This part shuts the tail of a drone's hull and carries the socket for the battery plug, which is pushed in and pulled out by hand at every battery change, often in the rain.

Measure from the hull's centre on the lower plate, x aft and z up. The upper plate is 42 mm higher. Both have 3.4 mm holes at (93.5, ±24), and the lower one, 2 mm thick, has locating holes of 3.4 at (101.2, ±51). Hinge forks 34 wide stand at the corners, with the centres of their back faces at (92.3, ±62.8), pointing outward at 49° to the centre line. Squeeze the 1.5 mm foam on those faces to 1 mm along the tail-side edge.

The socket's body is 21 × 10.4, centred at z 30. Its flange is 39 × 15 × 4, tapped M3 at 15.5 each side. The cover's outer face belongs at x = 98. Sixty a year.

Pulling the plug is the load that repeats, so the socket's flange sits inside the cover. The pull then presses it against the 2 mm wall and not on its screws, which take the push when the plug goes in. The wall has an opening of 21.6 × 11 mm for the body and two 3.4 mm screw holes. To keep the rain out, bed the flange on the wall, and the wall's edges on both plates, in silicone sealant, which isn't drawn.

Two 8 mm posts run from plate to plate and merge with the wall. They take threaded inserts top and bottom. Their inner sides are 40 mm apart, which leaves the 39 mm flange 0.5 mm at each end.

The wall's ends turn outward to the forks and finish in hooks. Each hook reaches behind its fork, holds the foam at 1 mm, and has a 3.1 mm peg in the lower plate to take the foam's push.

I sinter it in PA12. Hooks, pegs and posts would need a costly mould for 60 pieces; in powder they need no tool.

CAD program (CadQuery, mm):

```python
"""Rear cover."""

from math import cos, radians, sin
import cadquery as cq

M3_CLEAR = 3.4
INSERT_D, INSERT_L = 4, 6
PLATE = 2
FLOOR_Z, FRAME_GAP = 305, 42
TAIL_X = 98
WALL = 2
POST_D = 8
REAR_POST = (TAIL_X - 4.5, 24)
GASKET_GAP = 1
HOOK_TIP, HOOK_T, HOOK_PLAY, HOOK_LEG, PEG_D = 11, 4, 0.4, 1.6, 3.1  # each wall hooks behind its forks and is pegged to the bottom plate
HINGE_AT = (118.5, 93, 322)
ARM_YAW = 49
FORK_W = 34
FORK_BACK = -40
MAIN_LEAD_Z = 335
INLET_PLUG = (21, 10.4)
INLET_SCREW_Y = 15.5


def both_sides(half):
    return half + [(x, -y) for x, y in reversed(half)]


def inset(points, by):
    """The corners of a polyline, moved to the right of its direction."""
    ways = [(cq.Vector(*b) - cq.Vector(*a)).normalized() for a, b in zip(points, points[1:])]
    rights = [cq.Vector(w.y, -w.x) for w in ways]
    moved = []
    for p, a, b in zip(points, rights[:1] + rights, rights + rights[-1:]):
        q = cq.Vector(*p) + (a + b) * (by / (1 + a.dot(b)))
        moved.append((q.x, q.y))
    return moved


def at_hinge(u, v):
    """The plan position of a point given along and across an arm; +v is the side away from the tail."""
    c, s = cos(radians(ARM_YAW)), sin(radians(ARM_YAW))
    return HINGE_AT[0] + u * c - v * s, HINGE_AT[1] + u * s + v * c


HOOK_LAND = FORK_BACK - GASKET_GAP
PEG_AT = (HOOK_LAND - HOOK_T / 2, HOOK_TIP + 3.5)
HOOK_FLANK = FORK_W / 2 + HOOK_PLAY


def wall_hook(reach):
    """Runs along a fork's flank from u = reach, and presses the gasket on the fork's back."""
    back, outer = HOOK_LAND - HOOK_T, HOOK_FLANK + HOOK_LEG
    corners = [(reach, HOOK_FLANK), (reach, outer), (back, outer), (back, HOOK_TIP), (HOOK_LAND, HOOK_TIP), (HOOK_LAND, HOOK_FLANK)]
    hook = cq.Workplane("XY").polyline([at_hinge(u, -v) for u, v in corners]).close().extrude(FRAME_GAP)
    peg = (
        cq.Workplane("XY")
        .moveTo(*at_hinge(PEG_AT[0], -PEG_AT[1]))
        .circle(PEG_D / 2)
        .extrude(-(PLATE - 0.2))
        .faces("<Z")
        .edges()
        .chamfer(0.5)
    )
    return hook.union(peg)


half, z = [at_hinge(HOOK_LAND - 2, -FORK_W / 2 - 1.5), (TAIL_X, 41)], MAIN_LEAD_Z - FLOOR_Z
line = both_sides(half)
posts = both_sides([REAR_POST])
hook = wall_hook(FORK_BACK + 4)

cover = (
    cq.Workplane("XY")
    .polyline(line + inset(line, WALL)[::-1])
    .close()
    .extrude(FRAME_GAP)
    .union(cq.Workplane("XY").pushPoints(posts).circle(POST_D / 2).extrude(FRAME_GAP))
    .union(hook)
    .union(hook.mirror("XZ"))
)

# insert holes in both ends of the posts
cover = cover.cut(cq.Workplane("XY").pushPoints(posts).circle(INSERT_D / 2).extrude(INSERT_L + 1))
cover = cover.cut(
    cq.Workplane("XY", origin=(0, 0, FRAME_GAP)).pushPoints(posts).circle(INSERT_D / 2).extrude(-(INSERT_L + 1))
)

# inlet opening and its screw holes
inlet = cq.Workplane("YZ", origin=(TAIL_X, 0, z))
cover = cover.cut(inlet.rect(INLET_PLUG[0] + 0.6, INLET_PLUG[1] + 0.6).extrude(-WALL))
cover = cover.cut(
    cq.Workplane("YZ", origin=(TAIL_X, 0, z))
    .pushPoints([(-INLET_SCREW_Y, 0), (INLET_SCREW_Y, 0)])
    .circle(M3_CLEAR / 2)
    .extrude(-WALL)
)

result = cover
```
